This piece is the moving half of a door hinge: it turns on a pin, itself captive but free to turn in its lugs, and carries the door's arm.

The pin is stainless, 15.88 mm in diameter. Two lugs stop the tube endways, with inner faces 50.25 mm either side of the middle. The arm, an 18 mm round bar, is welded to its side 21 mm from the middle. The flange under the hinge is 33 mm below the pin's axis, and the piece must clear it through the whole swing.

The door weighs 110 N, hanging up to 284 mm out. The pin lies level, and the fully open door rests with its arm on the flange's outer edge, about 45 mm from the pin's axis. It is moved by hand a few times a day, wet, without regular greasing. Build 2,000 a year, at low cost.

A length of thick-walled 304 tube is enough; sawing it costs far less than turning a bush. The outside is 22 mm, which stands 22 mm clear of the flange and gives the 18 mm arm a surface it can be coped to.

At 100 mm long it fills the space between the lugs except for 0.5 mm of end play. The length also keeps the bearing pressure low. The pin lies level, so the door's weight turns the tube and does not tilt it. The pin is loaded most when the open door rests on the flange's edge: 110 N x 284 mm / 45 mm is about 690 N on the arm there, and the pin takes no more than that. With the arm 21 mm off the middle, up to 71% of it, about 490 N, falls on the nearer end. Over half the tube's length, 50 mm x 15.88 mm, that is 0.6 MPa.

Welding the arm to one side shrinks and bends the bore. The bore is therefore drilled to 16 mm after welding. That leaves 3 mm of wall and 0.12 mm of play on the pin, loose enough for stainless on stainless.

CAD program (OpenSCAD, mm):

```openscad
// Hinge tube.

$fn = 96;

TUBE_D = 22;
TUBE_L = 100;
HINGE_BORE = 16; // drilled through lugs and tube after welding

eps = 0.01;

difference() {
    cylinder(d = TUBE_D, h = TUBE_L, center = true);
    cylinder(d = HINGE_BORE, h = TUBE_L + 2 * eps, center = true);
}
```
